We need the lower half of the case for a small mains-powered controller: floor and both sides. Datum: centre of its underside, y forward, z up.

- Cover: an inverted U, 69 mm wide, 73.6 mm inside between its end walls, underside of its top at z 61.3. M3.5 screws come through 4.5 mm holes in both end walls at x ±29.6, z 23.7.
- Everything electric hangs from the cover and comes down between x ±28.9. Fittings on the inside of the end walls fill x ±23.3 from z 7.6 up.
- An earth terminal with an M3 eye sits inside the rear end at x −29.6, z 46.
- The floor takes a 56 × 66 mm insulating film on top and four 12.7 mm feet below, on 44 × 52 mm.

The cover may be pushed down, or its rear wall inwards at z 23.7, with 100 N. Dry rooms. At most 70 g. 2,000 a year, with no dies.

The mass limit settles the material. In 1.2 mm 5052-H32 aluminium the base weighs about 55 g; steel of 0.8 mm would weigh about 108 g. The blank is laser-cut, folded ten times and anodised black, so it needs no dies.

Upright flanges at both ends take the screws and back up the rear wall against an inward push. They stop at x ±24, 0.7 mm clear of the cover's fittings. Each has a 4.75 mm hole for a clinch nut, pressed in after anodising, and one rear flange has a 3 mm hole for the earth stud.

The base is 73.2 mm long over the flanges, 0.4 mm less than the cover's inside, to allow for scatter in the bends. The top flanges leave 60.5 mm open for the hanging parts. They end 0.4 mm under the cover's top, so if a hard push slips the screwed joints, the cover lands on them.

Lips stiffen the floor's ends. Lips and flanges are mitred, with corner reliefs, so that they fold without touching.

The part in CadQuery (millimetres):

```python
"""Base."""

import cadquery as cq

WIDTH, HEIGHT = 73.5, 62.5
DEPTH = 76
SHEET, BEND_R = 1.2, 1.2
OUTER_R = BEND_R + SHEET
SIDE_H = HEIGHT - SHEET - 0.4  # the cover clears the top flanges
FLANGE, LIP, MITRE_GAP = 12.75, 6.5, 0.6  # upright flanges; floor lips and top flanges
END_PLAY = 0.4  # the base is this much shorter than the cover's inside; the front wall springs in to it
SCREW_Z, SCREW_PITCH = 23.7, 59.2
CLINCH_HOLE = 4.75
STUD_D = 3
BASE_STUD = (-SCREW_PITCH / 2, 46)

x, y = WIDTH / 2, (DEPTH - END_PLAY) / 2 - SHEET
flat_x, flat_y, flat_top = x - OUTER_R, y - OUTER_R, SIDE_H - OUTER_R
lip_x, flange_z = flat_x - MITRE_GAP, OUTER_R + MITRE_GAP

# Floor, sides and top flanges
inside = (
    cq.Workplane("XY", origin=(0, 0, SIDE_H / 2))
    .box(WIDTH - 2 * SHEET, 2 * flat_y, SIDE_H - 2 * SHEET)
    .edges("|Y")
    .fillet(BEND_R)
)
opening = cq.Workplane("XY", origin=(0, 0, SIDE_H)).box(WIDTH - 2 * LIP, 2 * flat_y, SIDE_H)
base = (
    cq.Workplane("XY", origin=(0, 0, SIDE_H / 2))
    .box(WIDTH, 2 * flat_y, SIDE_H)
    .edges("|Y")
    .fillet(OUTER_R)
    .cut(inside)
    .cut(opening)
)

# Bends of the upright flanges and the floor's lip, with square corner reliefs
flange_bend = (
    cq.Workplane("XZ", origin=(0, -flat_y, 0))
    .moveTo(x - SHEET / 2, (flat_top + flange_z) / 2)
    .rect(SHEET, flat_top - flange_z)
    .revolve(90, (flat_x, 0), (flat_x, -1))
)
lip_bend = (
    cq.Workplane("XZ", origin=(0, -flat_y, 0))
    .moveTo(0, SHEET / 2)
    .rect(2 * lip_x, SHEET)
    .revolve(90, (0, OUTER_R), (-1, OUTER_R))
)

# Flanges and lip, mitred
flange = (
    cq.Workplane("XZ", origin=(0, -y, 0))
    .polyline([(flat_x, flange_z), (flat_x, flat_top), (x - FLANGE, flat_top), (x - FLANGE, FLANGE + MITRE_GAP)])
    .close()
    .moveTo(SCREW_PITCH / 2, SCREW_Z)
    .circle(CLINCH_HOLE / 2)
    .extrude(-SHEET)
    .union(flange_bend)
)
lip_top = lip_x - (LIP - OUTER_R)
lip = (
    cq.Workplane("XZ", origin=(0, -y, 0))
    .polyline([(-lip_x, OUTER_R), (lip_x, OUTER_R), (lip_top, LIP), (-lip_top, LIP)])
    .close()
    .extrude(-SHEET)
    .union(lip_bend)
)
end = lip.union(flange).union(flange.mirror("YZ"))
base = base.union(end).union(end.mirror("XZ"))

stud_hole = cq.Workplane("XZ", origin=(0, -y, 0)).moveTo(*BASE_STUD).circle(STUD_D / 2).extrude(-SHEET)
result = base.cut(stud_hole)
```
